A column must stand on a carriage table whose holes don't match it. This plate goes between. Datum: x and y from the table's middle, z from its top.

- Table, 244 × 100: M6 threads at x −34, 0 and 34, y ±36; two 6 mm pins, 8 high, at x −95: a round one at y −36, a diamond pin at y +36.
- Column: stands on the plate over x −44 to 6, and is wider than the table.
- Column bracket, behind it: M6 screws at x 15, y ±10; M5 at x 75.5, y ±36; reamed 6 mm holes, 9 deep, at x 15, y ±40.
- Cable mast: one M6 screw into the +y side at x 66, z 7.

In a crash the column tips sideways with 1,300 Nm. Dry workshop. Make 120 a year.

Two hole patterns have to meet in one flat piece, so it is a plain plate of 6061, 228 × 100 × 14 mm, milled on both faces.

Four of the six table screws end up under the column. All six heads are therefore sunk 6.5 mm, half a millimetre below the surface, with 7.5 mm of metal left under them.

Tipping about the plate's edge, three M6 screws resist at a lever of 86 mm: 1,300 / 0.086 / 3 = 5.0 kN each, about 250 MPa in the thread.

The bracket's screws get threads through the full 14 mm. Two pins are pressed 8 mm deep at x 15 to place it: a round one at y −40 and a diamond pin at y +40, its lands facing along x, so that the bracket still goes on if the holes' spacing is a few hundredths off. The plate itself drops over the table's pins with reamed through holes; a second pair at x +95 is left free. The mast's thread enters the side at half height.

The model, in OpenSCAD:

```openscad
// Foot plate. x and y from the table's middle; the table's top, the brief's z 0, lies at z = 143 here.

$fn = 96;
eps = 0.01;

M6_PITCH = 1.0;
M6_CLEARANCE = 6.6;
M6_COUNTERBORE = 11;
DRILL_POINT = 140;
REAM_LEAD = 0.3;
DOWEL = 6;
PRESS = 0.02;

BASE_W = 100;
TABLE_L = 244;
TABLE_TOP = 143;
FOOT_BOLTS = [-34, 0, 34];
FOOT_ROW = 36;
FOOT_PINS = 95;
FOOT_T = 14;
FOOT_REAR = 106;
COLUMN_BACK = 6;
FOOT_TOP = TABLE_TOP + FOOT_T;
// x from the column's back, y to either side
BRACKET_LONG = [9, 10];
BRACKET_TOES = [69.5, FOOT_ROW];
BRACKET_PINS = [9, 40];
FOOT_SINK = 6.5;
PIN_DEPTH = 8;
MAST_TAP_X = 66;
MAST_GRIP = 7;

function both(v) = [-v, v];

// Holes have their mouth at z 0 and go down.
module through_hole(d, depth) {
    translate([0, 0, -depth - eps])
        cylinder(h = depth + 2 * eps, d = d);
}

module counterbored(d, depth, head_d, head_depth) {
    through_hole(d, depth);
    translate([0, 0, -head_depth])
        cylinder(h = head_depth + eps, d = head_d);
}

module reamed_through(d, depth) {
    through_hole(d, depth);
    translate([0, 0, -REAM_LEAD])
        cylinder(h = REAM_LEAD + eps, r1 = d / 2, r2 = d / 2 + REAM_LEAD + eps);
}

// The drill's core goes deeper than the full width, and ends in its point.
module blind_hole(d, depth, core_d, core_depth, lead = 0) {
    tip = core_d / 2 / tan(DRILL_POINT / 2);
    rotate_extrude()
        polygon([
            [0, eps],
            [d / 2 + (lead > 0 ? lead + eps : 0), eps],
            [d / 2, -lead],
            [d / 2, -depth],
            [core_d / 2, -depth],
            [core_d / 2, -core_depth],
            [0, -core_depth - tip]
        ]);
}

module pressed(d, depth) {
    blind_hole(d - PRESS, depth, d - 0.2, depth + 0.5, REAM_LEAD);
}

// Blind, for an M6 screw that goes in by grip.
module tapped_m6(grip) {
    depth = grip + 1.6 * M6_PITCH;
    blind_hole(6, depth, 6 - M6_PITCH, depth + 1.7 * M6_PITCH);
}

module under_bracket(row) {
    for (y = both(row[1]))
        translate([COLUMN_BACK + row[0], y, FOOT_TOP])
            children();
}

module foot_holes() {
    // Foot screws
    for (x = FOOT_BOLTS, y = both(FOOT_ROW))
        translate([x, y, FOOT_TOP])
            counterbored(M6_CLEARANCE, FOOT_T, M6_COUNTERBORE, FOOT_SINK);

    // Bracket pins
    under_bracket(BRACKET_PINS) pressed(DOWEL, PIN_DEPTH);

    // Foot pins
    for (x = both(FOOT_PINS), y = both(FOOT_ROW))
        translate([x, y, FOOT_TOP])
            reamed_through(DOWEL, FOOT_T);

    // Bracket screws, M6 and M5
    under_bracket(BRACKET_LONG) through_hole(6, FOOT_T);
    under_bracket(BRACKET_TOES) through_hole(5, FOOT_T);

    // Mast tap, in the +y side
    translate([MAST_TAP_X, BASE_W / 2, TABLE_TOP + FOOT_T / 2])
        rotate([-90, 0, 0])
            tapped_m6(MAST_GRIP);
}

difference() {
    translate([-TABLE_L / 2, -BASE_W / 2, TABLE_TOP])
        cube([TABLE_L / 2 + FOOT_REAR, BASE_W, FOOT_T]);
    foot_holes();
}
```
